The mower's front wheels swivel freely, each in a plastic fork. Design the upright pin that ties the fork to its two bearings. It stands outside the sealed chassis, in wet grass, all season.

z = 0 is the underside of the fork's crown, z upward. The fork's bore is 7.92 mm for the first 8.5 mm, then slightly wider up to z = 17.5, where the fork ends against the lower bearing. The bearings are type 608, 8 mm bore and 7 mm wide, at z 17.5 to 24.5 and 60.5 to 67.5. Below the crown, the turning wheel leaves 6.5 mm of height within 8 mm of the axis.

The wheel's axle lies 37.5 mm below z = 0 and 20 mm to one side. It brings shocks of 90 N upward and 45 N horizontally. The fork must not drop out when the mower is lifted. Two per mower, 60,000 a year.

The worst bending is at the lower bearing, 58.5 mm above the axle: 45 × 58.5 + 90 × 20 = 4,430 N mm. On an 8 mm pin that is 88 MPa, which stainless steel 304 carries easily, and it doesn't rust in the grass.

A plain headed pin suits cold heading: little waste and quick at this number. The shank is then ground, because two ball bearings sit on it.

The head is 14 mm across and 2.6 mm thick. It bears on the crown from below and stays clear of the wheel. The shank is a press fit in the fork, 0.08 mm over its bore, so the pin turns with the fork and the bearings do the work.

Just above the upper bearing, at z = 67.6, a rolled groove takes a standard 7 mm clip. It only has to carry the hanging caster. The pin runs on to 71.1 mm, with 2.5 mm of metal beyond the groove.

CAD program (FreeCAD, mm):

```python
"""Caster stem."""

import FreeCAD as App
import Part
from FreeCAD import Vector

JOINT_Z = 138
FORK_TOP = 74
STEM_D = 8


def turned(points):
    """A solid of revolution about an upright axis, from its (r, z) section."""
    section = Part.makePolygon([Vector(r, 0, z) for r, z in points + points[:1]])
    return Part.Face(section).revolve(Vector(0, 0, 0), Vector(0, 0, 1), 360)


def pin_profile(d, head, high, length):
    """A headed pin: z = 0 is the face under its head."""
    return [(0, -high), (head / 2 - 0.6, -high), (head / 2, 0.6 - high), (head / 2, 0), (d / 2, 0), (d / 2, length - 0.6), (d / 2 - 0.6, length), (0, length)]


STEM_SEAT = FORK_TOP - 3.5
STEM_GROOVE = (7, JOINT_Z + 0.1 - STEM_SEAT, 0.95)
STEM = pin_profile(STEM_D, 14, 2.6, STEM_GROOVE[1] + 3.5)

d, at, width = STEM_GROOVE
pin = turned(STEM)
pin = pin.cut(turned([(d / 2, at), (d, at), (d, at + width), (d / 2, at + width)]))

result = pin
Part.show(result)
```
